Small, light parts lie on trays in a plasma cleaner's vacuum chamber, which is pumped at 8 m3/h through a port of 24 bore in its flat rear wall; we need a screen, 200 a year, so that nothing flies or falls straight from the trays into the valve behind that port. Measured from the port's centre on the wall's inner face, the trays end 45 in front and contact springs stand 46 to the left, and the wall is 12 thick and may take blind holes up to 8 deep. The port's bore runs on straight through a stub behind the wall, 42 in all from the inner face, before the valve begins. The screen must not throttle the pump, carries no load but the draught, and lives in oxygen plasma, where zinc, paint and trapped air are not allowed.

A bridge screens the port and still lets gas in from both sides. It is cut by laser from 1.2 sheet of 316L and bent four times into a hat, so it needs no welding and no dedicated tool.

The crown stands 12 clear of the wall. Between it and the port's rim the gas passes through π x 24 x 12 = 905 mm², twice the port's own 452 mm², so the port stays the narrowest place. The crown is 50 wide and about 61 high. It laps the port by 13 at each open side, and anything that slips in at a slant strikes the port's bore before it can reach the valve.

The two feet lie above and below the port, each with one 4.5 hole, 78 apart, for an M4 screw. The heads clear the bends by more than 3. The screws are vented, because a blind hole would otherwise leak its air slowly into the vacuum.

The part in FreeCAD (millimetres):

```python
"""Baffle. A bridge over the pump port

The origin is the port's centre on the wall's inner face; x runs up the wall, and z into the chamber."""

import FreeCAD as App
import Part
from FreeCAD import Vector

CLEAR = {3: 3.4, 4: 4.5, 5: 5.5, 6: 6.6, 8: 9, 10: 11}
SHEET = 1.2
BAFFLE_W, BAFFLE_H, BAFFLE_RISE, BAFFLE_FOOT, BAFFLE_SCREWS = 50, 60, 12, 16, 78


def hat(w, rise, foot, length):
    """A hat section of 1.2 sheet along y, with its feet on z = 0."""
    half, top = w / 2, rise + SHEET
    inner, outer, end = half - SHEET / 2, half + SHEET / 2, half + foot
    outline = [
        (-end, 0), (-inner, 0), (-inner, rise), (inner, rise), (inner, 0), (end, 0),
        (end, SHEET), (outer, SHEET), (outer, top), (-outer, top), (-outer, SHEET), (-end, SHEET),
    ]
    points = [Vector(x, -length / 2, z) for x, z in outline]
    section = Part.Face(Part.makePolygon(points + points[:1]))
    strip = section.extrude(Vector(0, length, 0))

    # Inside of the bends, then outside
    for r, levels in ((SHEET, (SHEET, rise)), (2 * SHEET, (0, top))):
        bends = [
            e for e in strip.Edges
            if e.BoundBox.YLength > length / 2
            and abs(e.CenterOfMass.x) < half + SHEET
            and any(abs(e.CenterOfMass.z - z) < 1e-4 for z in levels)
        ]
        strip = strip.makeFillet(r, bends)
    return strip


baffle = hat(BAFFLE_H, BAFFLE_RISE, BAFFLE_FOOT, BAFFLE_W)
for x in (-BAFFLE_SCREWS / 2, BAFFLE_SCREWS / 2):
    baffle = baffle.cut(Part.makeCylinder(CLEAR[4] / 2, SHEET, Vector(x, 0, 0)))

result = baffle
Part.show(result)
```
